- Joins two tubes of an observer's eyepiece on a microscope, permanently and in line.
- First tube: bore 32 mm, 10 mm deep, outside 44 mm.
- Second tube: bore 38 mm, outside 42 mm. A glass splitter starts 5 mm inside its end.
- Gap between the tubes' end faces: 18 mm.
- A light beam of 18 mm passes on the axis.
- Load: an observer leans on the eyepiece with 40 N, 127 mm beyond the second tube's end face.
- Room temperature, wiped with disinfectant; 60 a year.

No screw should show or work loose here, so I press the ring into both tubes. Turned from one 6061 bar in line, it keeps them on one axis.

Its first spigot is 32.08 mm and 9 mm long, 1 mm short of the bore's floor. The second is 38.08 mm and only 5 mm long, up to the glass. That short one decides. An interference of 0.08 mm gives an estimated 12 MPa against the thin tube; at a friction of 0.15 it takes about 0.9 kN to pull off. The observer's 40 N x 127 mm = 5 N m tips the tube over the shoulder, about 20 mm from the axis. That pulls on the fit with 5 N m / 20 mm = 0.25 kN, well within the 0.9 kN, provided the tube is pressed home on the shoulder.

The collar fills the 18 mm gap and is 43 mm across, between the tubes' 44 and 42. A 24 mm bore clears the beam by 3 mm all round. Chamfers of 0.5 mm lead the spigots in.

The part in build123d (millimetres):

```python
"""Viewer ring. Its axis is z; the first tube's end face lies at z = 32, the second's at z = 50."""

import math
from build123d import *

def sin(a):
    return math.sin(math.radians(a))


def tan(a):
    return math.tan(math.radians(a))


def outline(points, radii=0):
    """A face through points in xy, each corner rounded by its radius."""
    radii = radii if isinstance(radii, (list, tuple)) else [radii] * len(points)
    points, edges, ends = [Vector(p) for p in points], [], []
    for before, corner, after, r in zip(points[-1:] + points, points, points[1:] + points[:1], radii):
        a, b = (before - corner).normalized(), (after - corner).normalized()
        half = a.get_angle(b) / 2
        ends.append((corner + a * r / tan(half), corner + b * r / tan(half)) if r else (corner, corner))
        edges.append([Edge.make_three_point_arc(ends[-1][0], corner + (a + b).normalized() * (r / sin(half) - r), ends[-1][1])] if r else [])
    for k, (_, start) in enumerate(ends):
        if (end := ends[(k + 1) % len(ends)][0]) != start:
            edges[k].append(Edge.make_line(start, end))
    face = Face(Wire([e for group in edges for e in group]))
    return face if face.normal_at().Z > 0 else -face


def half_section(start, outside, inside=(), edge=0.5):
    """Half the section of a turned piece. From z = start, outside and inside are steps of (diameter, z at which it ends); outer corners are chamfered."""
    def steps(rows):
        return [p for (d, end), begin in zip(rows, [start] + [z for _, z in rows]) for p in (Vector(d / 2, begin), Vector(d / 2, end))]
    corners, points = steps(outside) + steps(inside or [(0, outside[-1][1])])[::-1], []
    for before, corner, after in zip(corners[-1:] + corners, corners, corners[1:] + corners[:1]):
        a, b = before - corner, after - corner
        size = min(edge, 0.3 * a.length, 0.3 * b.length)
        points += [corner + a.normalized() * size, corner + b.normalized() * size] if corner.X and b.cross(a).Z > 0 and size else [corner]
    return Plane.XZ * outline(points)


def turn(start, outside, inside=(), edge=0.5):
    revolve(half_section(start, outside, inside, edge), Axis.Z)


with BuildPart() as p:
    turn(23, [(32.08, 32), (43, 50), (38.08, 55)], [(24, 55)])

result = p.part
```
